The lifting deck of a small robot is driven by one gearmotor through a toothed belt. Its bracket stands on an aluminium plate; heights count from the plate's top, and the belt pulls along y.

The gearbox weighs 2.5 kg with its motor and sits shaft down. It has a 30 mm spigot and four M6 threads on a 65 mm circle. Its pulley is 62 mm across the flanges and must occupy heights 10 to 34; the pulley's top is 11 mm below the gearbox's mounting face. The belt's middle runs at 24.5 and pulls with about 600 N. It needs 5 mm of take-up each way.

The plate has M6 threads at ±68 across and ±24 along y from the shaft. Fifty robots a year, one bracket in each.

The pulley has to turn below the gearbox, so the bracket bridges it like a hat. The mounting face must lie at 34 + 11 = 45 mm. With 3 mm sheet that leaves 8 mm above the pulley, and with 90 mm over the webs about 11 mm on each side. The belt leaves through the open end.

Both webs run along the belt's pull and take it in their own plane, where they are stiff. The 600 N act 24.5 mm above the plate, a tilting moment of 14.7 N m. Over screws 48 mm apart that is about 300 N on one pair, little for M6.

The foot holes are slots of 6.6 x 16.6 along y, which give the 5 mm of take-up each way. Steel S235, laser-cut and bent four times, needs no tool of its own. The 30.3 mm hole centres the gearbox, and powder coating protects it.

The model, in FreeCAD:

```python
"""Motor bracket. A hat over the motor's pulley; its slots tension the belt."""

import math
import FreeCAD as App
import Part
from FreeCAD import Vector

SIDES = (1, -1)  # right and left, or front and rear
CLEAR = {3: 3.4, 4: 4.5, 5: 5.5, 6: 6.6, 8: 9, 10: 11}  # clearance holes, ISO 273
FRAME_T = 3
HAT_W, HAT_H, GEARBOX_CIRCLE, GEARBOX_PILOT = 90, 45, 65, 30
HAT_HOLES = [(u * 68, v * 24) for u in SIDES for v in SIDES]


def polar(diameter, count, start=0):
    turns = [math.radians(start + 360 * k / count) for k in range(count)]
    return [(diameter / 2 * math.cos(a), diameter / 2 * math.sin(a)) for a in turns]


def barrel(d, z0, z1, points=((0, 0),)):
    """Cylinders from z0 to z1."""
    return [Part.makeCylinder(d / 2, z1 - z0, Vector(x, y, z0)) for x, y in points]


def bend_edges(shape, corners):
    """The edges along y through the given (x, z) corners, right and left."""
    found = []
    for e in shape.Edges:
        c = e.CenterOfMass
        if abs(c.y) < 0.01 and any(abs(abs(c.x) - x) < 0.01 and abs(c.z - z) < 0.01 for x, z in corners):
            found.append(e)
    return found


def slot(w, h, z0, z1, x, y):
    """A slot along y, w wide and h long overall, from z0 to z1."""
    r, s = w / 2, (h - w) / 2
    a, b = Vector(x + r, y - s, z0), Vector(x + r, y + s, z0)
    c, d = Vector(x - r, y + s, z0), Vector(x - r, y - s, z0)
    outline = Part.Wire([
        Part.LineSegment(a, b).toShape(),
        Part.Arc(b, Vector(x, y + s + r, z0), c).toShape(),
        Part.LineSegment(c, d).toShape(),
        Part.Arc(d, Vector(x, y - s - r, z0), a).toShape(),
    ])
    return Part.Face(outline).extrude(Vector(0, 0, z1 - z0))


t, x = FRAME_T, HAT_W / 2
foot = (HAT_W - t) / 2 + 36

section = [
    (-foot, t), (-x, t), (-x, HAT_H), (x, HAT_H), (x, t), (foot, t),
    (foot, 0), (x - t, 0), (x - t, HAT_H - t), (-x + t, HAT_H - t), (-x + t, 0), (-foot, 0),
]
profile = Part.makePolygon([Vector(px, -40, pz) for px, pz in section + section[:1]])
bracket = Part.Face(profile).extrude(Vector(0, 80, 0))

# bent to an inside radius of t
bracket = bracket.makeFillet(t, bend_edges(bracket, [(x, t), (x - t, HAT_H - t)]))
bracket = bracket.makeFillet(2 * t, bend_edges(bracket, [(x - t, 0), (x, HAT_H)]))

holes = barrel(GEARBOX_PILOT + 0.3, HAT_H - t - 1, HAT_H + 1)
holes += barrel(CLEAR[6], HAT_H - t - 1, HAT_H + 1, polar(GEARBOX_CIRCLE, 4, 45))
holes += [slot(CLEAR[6], CLEAR[6] + 10, -1, t + 1, px, py) for px, py in HAT_HOLES]

result = bracket.cut(Part.makeCompound(holes))
Part.show(result)
```
